The probe leads of a casting ladler come down its ladle arm in a metal conduit, which has to end somewhere firm. Distances run along the arm from the cup's shaft.

- Conduit: arrives from the elbow's side, 27 mm above the arm and 8 mm behind its middle. Its fitting has an M20 x 1.5 thread, a 27 mm hexagon and 28 mm of length, and is held by a nut on the far side. It should seat at 465 mm.
- Arm: a steel tube, its top 40 mm wide, with M4 threads at 477 and 487 mm, 11 mm in front of its middle.
- A chain cover round the arm is open from 461 to 495 mm, from 34 mm behind the arm's middle out through the cover's front edge, and must come off backward with the conduit in place.

The conduit flexes at every shot and may pull with 100 N along the arm. Heat and splashes come up from the melt. Build quantity is 300 a year.

Stainless 304 stands heat and splashes without a coating. The bracket is laser-cut from 3 mm sheet and bent once.

The upright takes the fitting through a 20.5 mm hole, 27 mm above the arm. It is 50 mm wide and 47 high, which leaves nearly 10 mm of sheet above the hole and 15 beside it.

The foot runs 32 mm toward the elbow, under the fitting, from 462 to 494 mm. It stands on the tube itself and keeps 1 mm to each end of the cover's opening, so the cover slides away without touching conduit or screws.

Both screw holes lie in one row, 19 mm in front of the conduit's line. A key reaches them from above, past the fitting. Under the fitting it couldn't.

A pull of 100 N at 27 mm bends the heel with 2.7 N m. Over 50 x 3 mm that is 36 MPa, low enough for a load that returns at every shot.

The model, in CadQuery:

```python
"""Conduit bracket.

The origin is the heel, on the arm's top, 462 mm from the cup's shaft and in the conduit's line. x runs toward the elbow, y backward and z up.
BRACKET's z and screw_z count forward from the face of the machine's front plate; the arm's middle lies at 106.
"""

import cadquery as cq

CLEAR = {3: 3.4, 4: 4.5, 5: 5.5, 6: 6.6, 8: 9, 10: 11, 12: 13.5, 16: 18}
BRACKET = dict(w=50, t=3, foot=32, h=47, z=98, hole_y=27, screws=(15, 25), screw_z=117)  # stands on the tube itself; both screws lie in front of the fitting, where a key reaches them


def angle_section(plane, a, b, t):
    """A bent angle with its heel at the origin, legs a along x and b along y, inner radius t."""
    return (
        cq.Workplane(plane)
        .moveTo(2 * t, 0)
        .lineTo(a, 0)
        .lineTo(a, t)
        .lineTo(2 * t, t)
        .tangentArcPoint((t, 2 * t), relative=False)
        .lineTo(t, b)
        .lineTo(0, b)
        .lineTo(0, 2 * t)
        .tangentArcPoint((2 * t, 0), relative=False)
        .close()
    )


t = BRACKET["t"]
holes = [(x, BRACKET["z"] - BRACKET["screw_z"]) for x in BRACKET["screws"]]

bracket = (
    angle_section("XZ", BRACKET["foot"], BRACKET["h"], t)
    .extrude(BRACKET["w"] / 2, both=True)
    .copyWorkplane(cq.Workplane("XY", origin=(0, 0, t)))
    .pushPoints(holes)
    .hole(CLEAR[4], t)
    .copyWorkplane(cq.Workplane("YZ", origin=(t, 0, 0)))
    .pushPoints([(0, BRACKET["hole_y"])])
    .hole(20.5, t)
)

result = bracket
```
